Technicians must tell return from supply on otherwise identical coolant couplings. A coloured band around the hand-pulled sleeve of each socket does this.

- It sits in a square groove with a 26 mm root, 1.5 mm wide and 1 mm deep, in a surface of 28 mm diameter.
- It goes on over the 28 mm rim by hand, without tools or glue.
- It must not stand proud, where gloves would roll it out, nor turn loosely.
- It meets drips of 25% glycol and temperatures from 0 to 70 °C.
- The colour must catch the eye in a dim aisle.
- 20,000 a year.

It has to stretch over a 28 mm rim and then grip a 26 mm root, which calls for an elastomer. I take red silicone for one line, coloured right through so that scuffs don't hide the mark, and compression mould it. The other line needs the same ring in a second colour.

The section is as wide as the groove, 1.5 mm, and 0.85 mm thick, with 0.25 mm corner radii. The free bore is 25 mm, 0.5 mm a side under the root. That gives 4% of stretch. From 20 to 70 °C silicone grows about 1.2% more than the aluminium sleeve, which leaves nearly 3%. A moulded bore of this size varies by about 0.25 mm either way, and the widest still has nearly 2% at 70 °C. A 25.7 mm bore would start with only about 1%, and the band could come to turn loosely. Going over the rim stretches it by 28 / 25, or 12%, which is easy by hand.

Once seated, the stretch thins the band by about 0.02 mm, so it lies about 0.17 mm below the surface. Moulding varies the thickness by about 0.1 mm either way, which leaves the thickest band about 0.07 mm below. A band as thick as the groove is deep would have next to nothing in hand, and many would stand proud.

CAD program (CadQuery, mm):

```python
"""Socket code ring."""

import cadquery as cq

SLEEVE_D = 28
CODE_W, CODE_ROUND = 1.5, 0.25
CODE_H = 1  # depth of the groove
CODE_T = 0.85  # of the ring, which stays below the surface
CODE_GRIP = 0.5  # a side, by which a ring is smaller than its groove
on_d = SLEEVE_D

inner_r = on_d / 2 - CODE_H - CODE_GRIP
ring = (
    cq.Workplane("XY")
    .circle(inner_r + CODE_T)
    .circle(inner_r)
    .extrude(-CODE_W)
    .edges("%CIRCLE")
    .fillet(CODE_ROUND)
)

result = ring
```
